**Background.** Cables climb through the middle of a robot's greased main reducer. This part separates the two. It stands still on the base while the reducer and turret turn round it.

**Requirements**, with heights from the underside of the base's deck:
- Pass a bundle of 15 lines that fills a 40 mm circle, without chafing it.
- Locate in the deck's 50 mm bore, 20 mm long. Four M5 threads lie on a 66 mm circle in the underside.
- Cover an O-ring groove there, 50 to 55.4 mm across.
- Clear the reducer's turning bore of 52 mm.
- Give a radial lip seal for a 50 mm shaft its running surface from 123 to 131 mm. The turret turns at up to 140°/s.
- Under the deck, a grease union with a 14 mm hexagon stands 48 mm from the axis.
- It goes in from below.

Yearly need: 300.

A lip seal runs on the outside and cables lie inside, so this is a turned steel tube. C45 gives the lip a harder track than aluminium would. Turning alone leaves a fine thread that carries grease under the lip, so the track is also ground, without feed along the axis, to Ra 0.2 to 0.8 µm from 120 to 133 mm. It starts as thick tube, which leaves little to bore out.

The outside is 49.96 mm, a close fit in the deck and 1 mm clear of the turning bore all round. The 44 mm bore leaves 2 mm round the bundle and a wall of 3 mm.

It rises 138 mm above the deck's underside, 7 mm past the seal. The last 5 mm taper by 1.75 mm in radius, to lead the lip on: a lip for a 50 mm shaft asks for an end of 46.5 mm or less, and this one is 46.46 mm across. A taper of 1 mm would leave it 48 mm across, which could damage the lip. The bore's upper chamfer is only 0.5 mm, which leaves a rim of 0.7 mm. Both mouths of the bore are chamfered for the cables.

A flange 78 mm across and 5 mm thick covers the O-ring and takes the four screws. It cannot be much larger: the union's corners come within 39.9 mm of the axis, 0.9 mm from its rim. The screw holes are drilled in a jig, and the part is blackened.

The part in FreeCAD (millimetres):

```python
"""J1 sleeve."""

import math
import FreeCAD as App
import Part
from FreeCAD import Vector

DECK_UNDER = 180
PLAY = 0.04
SLEEVE_D, SLEEVE_BORE, SLEEVE_TOP, SLEEVE_PCD, SLEEVE_FLANGE = 50, 44, 318, 66, (78, 5)
Z = Vector(0, 0, 1)


def polar(r, angle):
    return r * math.cos(math.radians(angle)), r * math.sin(math.radians(angle))


def turned(profile):
    """Revolves (radius, height) points about the z axis."""
    points = [Vector(r, 0, z) for r, z in profile]
    outline = Part.Face(Part.makePolygon(points + points[:1]))
    return outline.revolve(Vector(0, 0, 0), Z, 360)


CLEAR = {3: 3.4, 4: 4.5, 5: 5.5, 6: 6.6, 8: 9, 10: 11}

SLEEVE_LENGTH, SLEEVE_R = SLEEVE_TOP - DECK_UNDER, (SLEEVE_D - PLAY) / 2
# The seal's track, from 120 to 133, is ground without feed along the axis to Ra 0.2 to 0.8; the taper above it leads the lip on.
SLEEVE_PROFILE = [
    (SLEEVE_FLANGE[0] / 2, -SLEEVE_FLANGE[1]), (SLEEVE_FLANGE[0] / 2, 0), (SLEEVE_R, 0), (SLEEVE_R, SLEEVE_LENGTH - 5), (SLEEVE_R - 1.75, SLEEVE_LENGTH),
    (SLEEVE_BORE / 2 + 0.5, SLEEVE_LENGTH), (SLEEVE_BORE / 2, SLEEVE_LENGTH - 0.5), (SLEEVE_BORE / 2, 1.5 - SLEEVE_FLANGE[1]), (SLEEVE_BORE / 2 + 1.5, -SLEEVE_FLANGE[1]),
]

# screw holes
screw_holes = []
for k in range(4):
    x, y = polar(SLEEVE_PCD / 2, 45 + 360 * k / 4)
    screw_holes.append(Part.makeCylinder(CLEAR[5] / 2, SLEEVE_FLANGE[1] + 2, Vector(x, y, -SLEEVE_FLANGE[1] - 1), Z))

part = turned(SLEEVE_PROFILE).cut(screw_holes)

result = part
Part.show(result)
```
